- Joins a wheel module's beam to the front corner of a cart's tray frame. The cart has a left and a right corner, and four plates are needed a year.
- Datum: x inward from the beam's middle, y back from the front axle.
- Below: the beam's flat top, 80 wide and beginning at y = 68, with M6 threads at x ±24, y 78 and 145.
- Ahead: the steering head's support, which rises above the beam's top and ends at y = 60.
- Above: a cross rail 30 wide on y = 63, running inward from x = 115, with M6 bolts at x 130 and 195.
- Above: a side rail 30 wide on x = 130, running back from y = 78, with M6 bolts at y 100 and 155.
- Below: a 12 mm brace, level with the beam's top, from the beam's side at y = 88 to the cross rail's two bolts. It needs metal over it.
- A wheel pushes up with 160 N at x = 0.
- Wet soil and sun.

Everything this plate joins is flat and lies above or below it, so a flat piece is enough: 8 mm 6061-T6, laser-cut, with eight 6.6 mm holes drilled in a jig. All holes are plain, so turned over it serves the opposite corner.

The outline follows the beam and both rails. A tongue reaches x = 210 under the cross rail to take its second bolt. Between beam and side rail I cut a window of 64 x 51 mm, which saves about 70 g. It starts at y = 100, so the brace keeps metal above it.

The weakest section between beam and side rail is beside that window, at x = 90, with 32 + 16 = 48 mm of width. If the plate took the wheel's load without the brace, it would see 160 x 90 / (48 x 8² / 6) = 28 MPa, which leaves ample room for bumps.

The part in CadQuery (millimetres):

```python
"""Front track plate. Ties a side module to the frame's front corner; turned over for the right side."""

import cadquery as cq

TRACK = 1270
BEAM_W = 80
BEAM_FRONT = 68
PLATE = 8
BEAM_BOLT_X = 24  # two rows of screws along a beam
RAIL = 30
SIDE_RAIL_X = 505
FRONT_RAIL_Y = 63
REAR_RAIL_Y = 1030
RAIL_START = FRONT_RAIL_Y + RAIL / 2
END_BOLT_X = (SIDE_RAIL_X, 440)
FRONT_BOLT_Y = (100, 155)
KNEE_T = 12
KNEE_CRANK = 25  # the brace under the plate meets the beam this far from the cross rail's line, toward the beam's middle
KNEE_Y = (FRONT_RAIL_Y + KNEE_CRANK, REAR_RAIL_Y - KNEE_CRANK)
NECK_BOLT_Y = (78, 145)
CLEAR = {3: 3.4, 4: 4.5, 5: 5.5, 6: 6.6, 8: 9}
BOTH = (-1, 1)


def outline(*corners):
    """A piece of plate through corners (x, y, radius)."""
    flat = cq.Workplane("XY").polyline([c[:2] for c in corners]).close().extrude(PLATE)
    for x, y, r in corners:
        flat = flat.edges(cq.selectors.NearestToPointSelector((x, y, PLATE / 2))).fillet(r)
    return flat


def inboard(x):
    """From the robot's centre line to the left module's x."""
    return TRACK / 2 - x


NECK_BOLTS = [(s * BEAM_BOLT_X, y) for s in BOTH for y in NECK_BOLT_Y]
FRONT_CORNER = [(x, FRONT_RAIL_Y) for x in END_BOLT_X] + [(SIDE_RAIL_X, y) for y in FRONT_BOLT_Y]
FRONT_PLATE_HOLES = NECK_BOLTS + [(inboard(x), y) for x, y in FRONT_CORNER]
PLATE_TIP, PLATE_RAIL = inboard(END_BOLT_X[1]) + RAIL / 2, inboard(SIDE_RAIL_X)


def front_plate_shape():
    front, rear, rail, window = BEAM_FRONT, FRONT_BOLT_Y[1] + 12, FRONT_RAIL_Y - RAIL / 2, KNEE_Y[0] + KNEE_T
    plate = outline((-BEAM_W / 2, front, 5), (PLATE_RAIL - 40, front, 10), (PLATE_RAIL - 20, rail, 10), (PLATE_TIP, rail, 5),
                    (PLATE_TIP, RAIL_START, 5), (PLATE_RAIL + RAIL / 2, RAIL_START, 30), (PLATE_RAIL + RAIL / 2, rear, 5), (-BEAM_W / 2, rear, 5))
    opening = outline((BEAM_W / 2 + 8, window, 10), (PLATE_RAIL - 18, window, 10), (PLATE_RAIL - 18, rear - 16, 10), (BEAM_W / 2 + 8, rear - 16, 10))
    return plate.cut(opening)


result = (
    front_plate_shape()
    .faces(">Z")
    .workplane(origin=(0, 0, PLATE))
    .pushPoints(FRONT_PLATE_HOLES)
    .hole(CLEAR[6])
)
```
